Holds the ankle axle and springs of an exoskeleton's left leg, and stops the foot. Datum: ankle axis on the mounting face; x forward, y up the shank, in mm.

- Mounting: 6 mm dowels at (−11, 41) and (19, 15), M5 at (±14, 27). A plate closes this face; a third M5, at (−33.3, −15.5), holds its lower end.
- Axle: 20 mm.
- Stirrup: hub radius 17, 20 deep, with a 0.5 washer at each end and 0.4 play. Its neck, 34 wide, hangs down. Behind, a tail 8 thick reaches 44 to the springs; at its root a spur 15 thick reaches 32. With the foot square to the shank, both point 25° up to the rear; the spur's underside is 10 below the tail's middle line.
- Springs: 16 mm outside, in line, 44 behind the axle and 12.5 from the mounting face, leaning 20° forward at the top. Screwed M20×1 barrels hold them.
- Stops: 25° toe up, 15° toe down. Toe up carries 1,000 N, 152 ahead of the axle.
- Greasing access to the hub.
- At most 30 deep. 50 a year.

The toe-up stop rules this piece: 1,000 N × 152 mm is 152 Nm, and on a spur that bears from 20 to 32 mm behind the axle, 26 mm at the middle, that is about 5.8 kN. I leave the metal behind the axle as a solid block. The spur lands on its top, and in the other direction the stirrup's neck meets its front, so both stops are milled faces without extra parts.

The block is 6061, 25.5 mm deep. Its cavity has three floors, each as deep as what moves there plus washers and play: 9.4 mm for the tail, 16.4 for the spur, 21.4 for the hub. Stepping it keeps metal where nothing moves. A 4.1 mm roof is left to steady the axle's end.

The dowels stand 40 mm apart, so the stop's moment puts 3.8 kN on each. With 11 mm of dowel in each 12 mm hole, that is 58 MPa.

The spring bore, 16.5 mm, is drilled and threaded from both ends with the piece standing. A plugged M8 hole admits grease.

The part in CadQuery (millimetres):

```python
"""Ankle housing left.

Y runs along the springs, so the brief's points are turned by +20 degrees about the axle here.
The mounting face is at z = 63.5, and Z points from it into the piece.
"""

import math
import cadquery as cq

ANKLE_RANGE = (-15, 25)
GUIDE_D = 20
BUSH_L = 20
BARREL_TILT = 20
TAIL = 44
BARREL_Z = 76
BARREL_BORE = 16.5
BARREL_ENDS = {-1: -32, 1: 43}
ANKLE_Z, ANKLE_TOP, ANKLE_R, THRUST_T, ANKLE_PLAY, GREASE_AT = 63.5, 89, 27, 0.5, 0.4, (-29, 7)
ANKLE_PIN = GUIDE_D
STIRRUP_R = 17
TAIL_T = 8
SPUR_L, SPUR_FACE, SPUR_T = 32, 10, 15  # the spur at the root of the stirrup's tail, on which the ankle stops in stance
NECK_RELIEF = 1  # degrees that are then left between the stirrup's neck and the housing's thin front lip
ANKLE_SCREWS, CHEEK_SCREW = [(-14, 27), (14, 27)], (-26, -26)
ANKLE_DOWELS = [(-11, 41), (19, 15)]
DOWEL_D = 6
PITCH = {2.5: 0.45, 3: 0.5, 4: 0.7, 5: 0.8, 6: 1, 8: 1.25, 10: 1.5}  # ISO 261, coarse
LEAD_IN = 0.4


def sin(a):
    return math.sin(math.radians(a))


def cos(a):
    return math.cos(math.radians(a))


def turned(p, a, about=(0, 0)):
    """The point p, turned by a and shifted to about."""
    return about[0] + p[0] * cos(a) - p[1] * sin(a), about[1] + p[0] * sin(a) + p[1] * cos(a)


def level(z):
    return cq.Workplane("XY", origin=(0, 0, z))


def drilled(points, z, d, depth):
    """Holes from the level z: up, or down if the depth is negative."""
    return level(z).pushPoints(points).circle(d / 2).extrude(depth)


HOUSING_SCREWS = [turned(p, BARREL_TILT) for p in ANKLE_SCREWS] + [CHEEK_SCREW]
HOUSING_DOWELS = [turned(p, BARREL_TILT) for p in ANKLE_DOWELS]


def ankle_block():
    """Y runs along the spring barrel."""
    low, high = BARREL_ENDS.values()
    height = ANKLE_TOP - ANKLE_Z
    return (
        level(ANKLE_Z)
        .polyline([(-TAIL - 13, low), (-TAIL - 13, high), (-30, high), (13, 37), (24, 8), (-8, -20), (-16, low)])
        .close()
        .extrude(height)
        .edges("|Z")
        .fillet(2)
        .union(level(ANKLE_Z).circle(ANKLE_R).extrude(height))
        # the inside corners, where the round boss meets the block
        .edges("|Z")
        .filter(lambda e: abs(math.hypot(e.Center().x, e.Center().y) - ANKLE_R) < 0.01 and e.Center().x < 25)
        .fillet(5.2)
    )


def make_ankle_housing_left():
    """The block behind the axle is the ankle's stop: the stirrup's spur bears on its top in stance, and the neck on its front when the foot points down."""
    back, front = BARREL_TILT + ANKLE_RANGE[0], BARREL_TILT + ANKLE_RANGE[1] + NECK_RELIEF
    swing = (ANKLE_RANGE[1] - ANKLE_RANGE[0]) / 2
    roof = [turned((0, 7.5), -swing), turned((-TAIL - 6, 6), -swing)]
    play = 2 * THRUST_T + ANKLE_PLAY

    pocket = (
        level(ANKLE_Z)
        .polyline([*roof, (-TAIL - 7, 0), turned((-TAIL - 6, -6), swing), turned((0, -7.5), swing)])
        .close()
        .extrude(TAIL_T + play)
        .edges("|Z")
        .filter(lambda e: e.Center().x < -TAIL / 2)
        .fillet(4.2)
    )
    recess = (  # for the spur
        level(ANKLE_Z)
        .polyline([*roof, turned((-TAIL - 6, -SPUR_FACE), swing), turned((0, -SPUR_FACE), swing)])
        .close()
        .extrude(SPUR_T + play)
        .intersect(level(ANKLE_Z).center(-(SPUR_L + 2) / 2, 0).rect(SPUR_L + 2, 2 * TAIL).extrude(SPUR_T + play))
        .edges("|Z and <X")
        .fillet(4.2)
    )
    neck = (
        level(ANKLE_Z)
        .polyline([
            turned((-STIRRUP_R, 0), back),
            turned((-STIRRUP_R, -60), back),
            turned((STIRRUP_R, -60), front),
            turned((STIRRUP_R, 0), front),
        ])
        .close()
        .extrude(BUSH_L + play)
    )
    part = (
        ankle_block()
        .cut(pocket)
        .cut(recess)
        .cut(level(ANKLE_Z).circle(STIRRUP_R + 1).extrude(BUSH_L + play))
        .cut(neck)
    )

    for k, y in BARREL_ENDS.items():
        for d, depth in [(BARREL_BORE, 60), (19, 11), (20, 9)]:  # M20x1
            part = part.cut(cq.Workplane("XZ", origin=(-TAIL, y, BARREL_Z)).circle(d / 2).extrude(k * depth))

    # the axle's seat with its lead-in
    r = ANKLE_PIN / 2
    pin = (
        cq.Workplane("XZ")
        .polyline([
            (0, ANKLE_TOP - 20),
            (r, ANKLE_TOP - 20),
            (r, ANKLE_TOP - LEAD_IN),
            (r + LEAD_IN, ANKLE_TOP),
            (0, ANKLE_TOP),
        ])
        .close()
        .revolve(360, (0, 0), (0, 1))
    )
    return (
        part
        .cut(drilled(HOUSING_DOWELS, ANKLE_Z, DOWEL_D, 12))
        .cut(drilled(HOUSING_DOWELS, ANKLE_Z, DOWEL_D - 0.2, 14))
        # the grease plug seats at the thread's end, clear of the spur
        .cut(drilled([GREASE_AT], ANKLE_TOP, 8, -8))
        .cut(drilled([GREASE_AT], ANKLE_TOP, 8 - PITCH[8], -(8 + 3 * PITCH[8])))
        .cut(pin)
        .cut(drilled(HOUSING_SCREWS, ANKLE_Z, 5, 14))
        .cut(drilled(HOUSING_SCREWS, ANKLE_Z, 5 - PITCH[5], 14 + 3 * PITCH[5]))
        .cut(drilled(HOUSING_SCREWS[:1], ANKLE_TOP, 5 - PITCH[5], -12))
    )


result = make_ankle_housing_left()
```
